Each rocker of the rover may swing 15° either way from level. At the end of the swing something on its pivot shaft must meet a buffer; that is your part.

All sizes are from the pivot axis. The shaft ends in a hexagon, 42.9 mm across flats and 10 mm long, with flats above and below. A spacer of 56 mm outside diameter supports the part from outboard, and a 58 mm locknut clamps it from inboard. Two buffers with flat, upright steel faces 40 mm across stand 37 mm ahead and behind, their centres 78 mm below the axis. Each can push with 2.9 kN. The floor is 104 mm below.

On one side of the rover a magnetic ring, 62 mm bore, 72 mm outside and 5 mm thick, is glued to the inboard face. A sensor reads it across a 0.5 mm gap, so it must run true. Both sides get the same part, four a year, inside a closed body.

Each flank should meet its buffer flat, or the steel face would tip. So the flanks taper by 15° a side: at the end of the swing the leading one stands upright. They run tangent to a hub of 37 mm radius, which puts them exactly at the buffers' faces. The lever reaches 96 mm down. At the end of the swing its flank bears on the buffer from the top to nearly 8 mm below the centre, and the tip clears the floor.

It is laser-cut from 10 mm 7075 plate, and the hexagon is broached to 43 mm. The stop moment is 2.9 kN × 78 mm = 226 N m. It presses on the hexagon's corners with some 80 MPa, which is why I take the harder alloy; bending just below the hexagon is only about 25 MPa.

A laser-cut edge wouldn't centre the magnetic ring well enough. A step 1 mm deep is milled into the inboard face, true to the hexagon, and leaves a spigot of 61.95 mm for the ring. The locknut fits on the spigot's face.

The part in FreeCAD (millimetres):

```python
"""Stop lever."""

import math

import FreeCAD as App
import Part
from FreeCAD import Vector

ROCKER_SWING = 15
TRUNNION_HEX = 43
LEVER_T = 10
LEVER_HUB_R = 37
LEVER_LONG = 96
SENSOR_RING = (62, 72, 5)
SENSOR_SEAT_D, SENSOR_SEAT_DEEP = 82, 1


def polar(r, angle):
    return r * math.cos(math.radians(angle)), r * math.sin(math.radians(angle))


def both_hands(points):
    return [*points, *[(-x, y) for x, y in reversed(points)]]


def ring(bore, outside, long):
    return Part.makeCylinder(outside / 2, long).cut(Part.makeCylinder(bore / 2, long))


SENSOR_SPIGOT_D = SENSOR_RING[0] - 0.05


def make_stop_lever():
    """Each flank stands upright, square on its buffer, at the end of the swing. A spigot centres the angle sensor's ring."""
    x, y = polar(LEVER_HUB_R, -ROCKER_SWING)
    tip = x - (LEVER_LONG + y) * math.tan(math.radians(ROCKER_SWING))
    flanks = Part.makePolygon([Vector(*p, 0) for p in both_hands([(x, y), (tip, -LEVER_LONG)])])
    hub = Part.Arc(Vector(-x, y, 0), Vector(0, LEVER_HUB_R, 0), Vector(x, y, 0)).toShape()
    lever = Part.Face(Part.Wire(flanks.Edges + [hub])).extrude(Vector(0, 0, LEVER_T))

    tip_corners = [
        e for e in lever.Edges
        if abs(e.CenterOfMass.y + LEVER_LONG) < 0.01 and abs(e.CenterOfMass.z - LEVER_T / 2) < 0.01
    ]
    lever = lever.makeFillet(5, tip_corners)

    hex_r = TRUNNION_HEX / 2 / math.cos(math.radians(30))
    hexagon = Part.makePolygon([Vector(*polar(hex_r, 60 * (i % 6)), 0) for i in range(7)])
    lever = lever.cut(Part.Face(hexagon).extrude(Vector(0, 0, LEVER_T)))
    return lever.cut(ring(SENSOR_SPIGOT_D, SENSOR_SEAT_D, SENSOR_SEAT_DEEP)).removeSplitter()


result = make_stop_lever()
Part.show(result)
```
